Two pumps stand side by side under this dome on a pool cleaner, at y = ±32 mm, and one at a time throws 85 l/min out horizontally along y, away from the middle, to push the cleaner with about 3 N. Heights are from the floor: the deck below is at 143 mm, but in front of each outlet it falls to 137.5 mm over a width of 31 mm, and the pump shrouds reach 155 mm; four screw posts end at 156 mm, at x = ±46 and y = ±34 mm, for ST2.9 screws from below. The cover's round opening has a 79.8 mm radius from 127 mm up. Each outlet is closed by a hanging flap 32 mm wide on a 2.5 x 36.6 mm pin at y = ±77, 168.5 mm up; its plate lies 3.4 mm outside the pin and rests 20 degrees off upright. A child's finger probe of 8.6 mm must not reach the pumps. Sun, chlorine, 50,000 a year.

One shell has to be two pressure chambers, or the running pump would blow back through the idle one. A wall across the middle, 2.1 mm thick at the roof, reaches down to the deck and parts them. The shell is 3 mm ASA, for the sun.

The jet needs speed for thrust: 85 l/min through about 680 mm² leaves at 2.1 m/s and pushes with 2.9 N. Each nozzle is 30 mm wide, and two vanes of 1.2 mm split it into slots 7.7 mm high, too low for the 8.6 mm probe.

The outer face slopes 20 degrees, so the flap lies on it by its own weight. Cheeks beside the pin have 2.45 mm holes that grip it. Four bosses inside take the screws from below.

The shell leans 10 degrees and leaves the mould upward. A slide on each side forms the slots and hollows the wedge under the nozzle, which would otherwise be a thick lump. The pin's holes run along x, across both the slides and the mould's opening, so they are drilled after moulding.

The part in CadQuery (millimetres):

```python
"""Jet dome."""

from math import acos, cos, radians, sin, tan
import cadquery as cq

WALL = 3
DRAFT = 0.75
SMALL, LARGE = 2.9, 3.9  # thread-forming screws ST2.9 and ST3.9
PILOT = {SMALL: 2.3, LARGE: 3.1}
BOSS = {SMALL: 6.6, LARGE: 8.4}
HINGE_HOLE_D = 2.45
DOME_Z, DOME_TOP, DOME_R, DOME_LEAN, DOME_CROWN, DOME_BLEND = 127, 177, 79, 10, 270, 17
FOOT_R, FOOT_H, CHEEK_BLEND = 79.6, 2.8, 2.5
NOZZLE_W, BORE_W, BORE_Z0, BORE_Z1, ROOF_Z, NOZZLE_HEEL_Y = 36.6, 30, 137.5, 163, 165, 77
NOZZLE_SLOTS, VANE_T = 3, 1.2
FLAP_Y = 77
FLAP_Z = 168.5
FLAP_TILT = 20
FLAP_W = 32
FLAP_L = 34.5
FLAP_OFFSET = 3.4
KNUCKLE_R = 2.7
DOME_SCREWS = [(x, y) for x in (-46, 46) for y in (-34, 34)]
DOME_BOSS_Z = 156
DECK_Z = 140
HALVES = [0, 180]


def turned(*points):
    """A profile of (r, z) revolved about z."""
    return cq.Workplane("XZ").polyline(points).close().revolve(360, (0, 0, 0), (0, 1, 0))


def peg(z0, z1, d, angle=DRAFT):
    """A round boss or bore, d across at z0 and smaller at z1."""
    return turned((0, z0), (d / 2, z0), (d / 2 - abs(z1 - z0) * tan(radians(angle)), z1), (0, z1))


def bore(mouth, end, d, lead=0.4, draft=0.55):
    """A hole with a lead-in at its mouth; with draft, it is d across half-way down."""
    way, taper = (1 if end > mouth else -1), abs(end - mouth) / 2 * tan(radians(draft))
    return turned((0, mouth), (d / 2 + taper + lead, mouth), (d / 2 + taper, mouth + way * lead), (d / 2 - taper, end), (0, end))


def at_screws(body):
    return cq.Workplane("XY").pushPoints(DOME_SCREWS).eachpoint(lambda loc: body.val().moved(loc))


def dome_body(inset=0):
    lean = radians(DOME_LEAN)
    base, crown, blend = DOME_R - inset / cos(lean), DOME_CROWN - inset, DOME_BLEND - inset
    crown_z = DOME_TOP - DOME_CROWN
    # the blend's centre, seen from the crown's centre
    reach = crown - blend
    turn = lean + acos((base * cos(lean) + (DOME_Z - crown_z) * sin(lean) - blend) / reach)
    x, z = reach * cos(turn), crown_z + reach * sin(turn)
    return (
        cq.Workplane("XZ")
        .moveTo(0, DOME_Z)
        .lineTo(base, DOME_Z)
        .lineTo(x + blend * cos(lean), z + blend * sin(lean))
        .tangentArcPoint((crown * cos(turn), crown_z + crown * sin(turn)), relative=False)
        .tangentArcPoint((0, crown_z + crown), relative=False)
        .close()
        .revolve(360, (0, 0, 0), (0, 1, 0))
    )


def on_flap(down, out):
    """(y, z) of a point so far down along the rear jet flap and so far out from its pin."""
    a = radians(FLAP_TILT)
    return FLAP_Y + down * sin(a) + out * cos(a), FLAP_Z - down * cos(a) + out * sin(a)


def nozzle_bore():
    """Three slots 7.7 high, 680 mm2 in all at the mouth and a little less inside: the vanes between them keep a child's finger of 8.6 from the impeller"""
    pitch = (BORE_Z1 - BORE_Z0 + VANE_T) / NOZZLE_SLOTS
    height = pitch - VANE_T
    floors = [BORE_Z0 + k * pitch for k in range(NOZZLE_SLOTS)]
    mouth = cq.Sketch().rect(BORE_W, height).vertices().fillet(1)
    return [cq.Workplane("XZ", origin=(0, 93, z + height / 2)).placeSketch(mouth).extrude(93 - 60, taper=0.55) for z in floors]


def nozzle_underside():
    """The wedge under the nozzle's floor is cored out between the cheeks"""
    z0, z1 = DOME_Z - 2, BORE_Z0 - WALL
    return cq.Workplane("XZ", origin=(0, 96, (z0 + z1) / 2)).rect(BORE_W, z1 - z0).extrude(96 - 60, taper=DRAFT)


def flap_recess(y0, y1, width, floor):
    """A pocket between the cheeks, open at the top and narrower at its floor."""
    return cq.Workplane("YX", origin=(0, (y0 + y1) / 2, 176)).rect(y1 - y0, width).extrude(176 - floor, taper=DRAFT)


def make_nozzle():
    half, cheek = NOZZLE_W / 2, FLAP_W / 2 + 0.3
    foot, top = on_flap(FLAP_L + 2, FLAP_OFFSET), on_flap(-3.8, FLAP_OFFSET)
    block = (
        cq.Workplane("XY", origin=(0, 0, DOME_Z))
        .polyline([(-half - 0.7, 55), (half + 0.7, 55), (half + 0.2, 100), (-half - 0.2, 100)])
        .close()
        .extrude(180 - DOME_Z, taper=0.6)
    )

    def at_cheek(edge):
        c = edge.Center()
        return half - 0.5 < abs(c.x) < half + 1 and 58 < c.y < 80 and DOME_Z + 3 < c.z < 175

    side = (
        cq.Workplane("YZ", origin=(-half - 3.5, 0, 0))
        .polyline([(60, DOME_Z + 1), (NOZZLE_HEEL_Y, DOME_Z + 1), foot, top, (72.8, 173), (70.5, 168), (60, 166.5)])
        .close()
        .extrude(2 * half + 7)
    )
    for point, r in ((top, 3.5), ((72.8, 173), 3.5), ((70.5, 168), 5)):
        side = side.edges(cq.selectors.NearestToPointSelector((0, *point))).fillet(r)

    return (
        dome_body()
        .union(block)
        .edges()
        .filter(at_cheek)
        .fillet(CHEEK_BLEND)
        .intersect(side)
        .cut(flap_recess(50, 100, 2 * (cheek + 0.15), FLAP_Z + 1.4))
        .cut(flap_recess(FLAP_Y - KNUCKLE_R - 1, 100, 2 * (cheek + 0.2), ROOF_Z))
        .cut(nozzle_underside())
    )


def make_jet_dome():
    half = NOZZLE_W / 2
    foot = cq.Workplane("XY", origin=(0, 0, DOME_Z)).circle(FOOT_R).extrude(FOOT_H).edges(">Z").fillet(0.8)
    dome = dome_body().union(foot)
    nozzle = make_nozzle()
    for turn in HALVES:
        dome = dome.union(nozzle.rotate((0, 0, 0), (0, 0, 1), turn))
    dome = dome.cut(dome_body(WALL))

    hinge = cq.Workplane("YZ", origin=(-half - 1, FLAP_Y, FLAP_Z)).circle(HINGE_HOLE_D / 2).extrude(2 * half + 2)
    for tool in [*nozzle_bore(), hinge]:
        for turn in HALVES:
            dome = dome.cut(tool.rotate((0, 0, 0), (0, 0, 1), turn))

    # the wall between the two pressure chambers, and the screw bosses
    inside = (
        cq.Workplane("YX", origin=(0, 0, DOME_TOP))
        .rect(2.1, 160)
        .extrude(DOME_TOP - DECK_Z - WALL, taper=0.6)
        .union(at_screws(peg(DOME_TOP, DOME_BOSS_Z, BOSS[SMALL])))
        .intersect(dome_body(WALL / 2))
    )
    return dome.union(inside).cut(at_screws(bore(DOME_BOSS_Z, DOME_BOSS_Z + 11.5, PILOT[SMALL])))


result = make_jet_dome()
```
